Operators of a laboratory analyzer watch its moving arms through an opening in the hinged hood. This part closes that opening.

- The hood's roof has two flat slopes that meet at 31.5°, rounded to a 170 mm outside radius. Datum: the line where the two slopes would meet.
- The opening is 356 mm wide. Measured along the slopes, it runs from 89 mm in front of the datum to 128 mm behind it.
- The part lies on the roof's outside and needs at least 10 mm of bonding border all round. No screws may show.
- The hood swings up by 80°, so the border also carries the part's weight along the slope.
- Indoor use; wiped with mild detergent.
- 400 a year.

The pane has to be transparent and follow a bend in one direction only, so I use 4 mm acrylic sheet, cut flat with polished edges and draped hot over the roof's shape.

Bending it cold isn't an option. At this radius the surface strain is 2 / 172 = 1.2%, which at 3,200 MPa means 37 MPa for good. Acrylic would craze, and the bond would be pulled open at the ends. Formed hot, the pane lies on the roof without force.

It is 380 mm wide and overlaps the opening by 12 mm at the sides and rear and 14 mm at the front. That gives some 15,000 mm² of bond for a pane of 0.44 kg, so its weight hardly loads the glue. The corners have a 12 mm radius, which leaves no sharp point to catch a cloth.

CAD program (build123d, mm):

```python
"""Window, in its place on the closed hood: X runs to the right, Y to the rear, Z up.

The line where the roof's slopes would meet lies at Y 160, Z 462; the pane's middle is at X 312.5.
"""

import math
from functools import cache
from build123d import *

WIDTH = 625
HEIGHT = 460
MID_X = WIDTH / 2
TOWER_Y = 383
BROW_Z, CROWN, CROWN_R, ROOF_END_Z = 380, (160, HEIGHT + 2), 170, 445
FRONT_SLOPE = math.atan2(CROWN[1] - BROW_Z, CROWN[0])
REAR_SLOPE = math.atan2(CROWN[1] - ROOF_END_Z, TOWER_Y - CROWN[0])
WINDOW_W, WINDOW_FRONT, WINDOW_T = 380, 68, 4
WINDOW_REAR = 300


def outline(points, plane=Plane.XY):
    """A closed sketch through (u, v) or (u, v, corner radius)."""
    with BuildSketch(plane) as sketch:
        with BuildLine():
            Polyline(*[p[:2] for p in points], close=True)
        make_face()
        for p in points:
            if len(p) > 2:
                fillet(sketch.vertices().sort_by_distance((*p[:2], 0))[0], p[2])
    return sketch.sketch


def prism(points, start, end, plane=Plane.XY, mode=Mode.ADD):
    extrude(outline(points, plane.offset(start)), end - start, dir=plane.z_dir, mode=mode)


def roof_z(y, inset=0):
    slope = FRONT_SLOPE if y < CROWN[0] else -REAR_SLOPE
    return CROWN[1] + (y - CROWN[0]) * math.tan(slope) - inset / math.cos(slope)


def crown(inset):
    shift = inset * (1 / math.cos(FRONT_SLOPE) - 1 / math.cos(REAR_SLOPE)) / (math.tan(FRONT_SLOPE) + math.tan(REAR_SLOPE))
    return CROWN[0] + shift, CROWN[1] - shift * math.tan(REAR_SLOPE) - inset / math.cos(REAR_SLOPE), CROWN_R - inset


@cache
def make_window():
    a, b = WINDOW_FRONT - WINDOW_T * math.sin(FRONT_SLOPE), WINDOW_REAR + WINDOW_T * math.sin(REAR_SLOPE)
    with BuildPart() as pane:
        prism([(WINDOW_FRONT, roof_z(WINDOW_FRONT)), crown(0), (WINDOW_REAR, roof_z(WINDOW_REAR)), (b, roof_z(b, -WINDOW_T)), crown(-WINDOW_T), (a, roof_z(a, -WINDOW_T))],
              MID_X - WINDOW_W / 2, MID_X + WINDOW_W / 2, Plane.YZ)
        fillet([e for e in pane.edges() if abs(e.length - WINDOW_T) < 0.01], 12)
    return pane.part


result = make_window()
```
